A six-axis handling arm stands on a pedestal between two machines. This part joins the pedestal's floor plate to its seat plate.

- The arm's base must sit 400 mm above the floor. Both plates are 700 mm square and 20 mm thick.
- Centre of the plates is the datum. Eight M20 floor anchors, and eight M20 arm bolts above them, stand at (±280, ±190) and (±190, ±280). Each needs 40 mm of free radius for a socket.
- Worst load, in a hard stop: 20 kN m overturning in any direction, 8 kN m of twist, 12 kN of weight.
- The arm reaches 3 m; lean of this part should move its tip by less than 0.5 mm.
- Wet floor, painted after assembly. 12 a year.

Overturning can come from any side, so the section should be round: a tube of 508 mm outside diameter with a 10 mm wall, in S235, which welds to both plates without preparation. The height leaves 400 − 2 × 20 = 360 mm.

Strength is no issue: 20 kN m over a section modulus of 1910 cm³ gives 10 MPa. Lean decides. The top turns by 20×10⁶ × 360 / (210 000 × 4.85×10⁸) = 0.071 mrad, which is 0.21 mm at 3 m. A 300 mm tube of the same wall would give 1.1 mm.

The bolts stand 338 mm from the centre, so 84 mm stays free between them and the tube, enough for the sockets. Tube is not stocked at an even 500 mm; 508 mm is the standard size, so two square saw cuts make the part. It needs no holes.

The model, in build123d:

```python
"""Pedestal column."""

from types import SimpleNamespace as Sizes
from build123d import *

ARM_AT = (-560, 0, 400)
PEDESTAL = Sizes(top=700, foot=700, plate=20, column=508, wall=10, anchor=22)  # a standard tube; holes for eight M20 floor anchors, below the arm's own bolts
CUT = Mode.SUBTRACT
EX, EY, EZ = Vector(1, 0, 0), Vector(0, 1, 0), Vector(0, 0, 1)
ALONG = {"X": EX, "Y": EY, "Z": EZ}
MIDDLE = [(0, 0)]


def level(axis, at):
    """The sketch plane square to an axis. Its points are (y, z) for X, (x, z) for Y and (x, y) for Z."""
    return {"X": Plane.YZ.offset(at), "Y": Plane.XZ.offset(-at), "Z": Plane.XY.offset(at)}[axis]


def rounds(axis, d, span, at=MIDDLE, mode=Mode.ADD):
    with BuildSketch(level(axis, min(span))) as sketch:
        with Locations(*at):
            Circle(d / 2)
    extrude(sketch.sketch, abs(span[1] - span[0]), dir=ALONG[axis], mode=mode)


def holes(axis, d, span, at=MIDDLE):
    """Plain holes; at a thread's major diameter they are tapped."""
    rounds(axis, d, span, at, CUT)


with BuildPart() as column:
    rounds("Z", PEDESTAL.column, (0, ARM_AT[2] - 2 * PEDESTAL.plate))
    holes("Z", PEDESTAL.column - 2 * PEDESTAL.wall, (0, ARM_AT[2]))

result = column.part
```
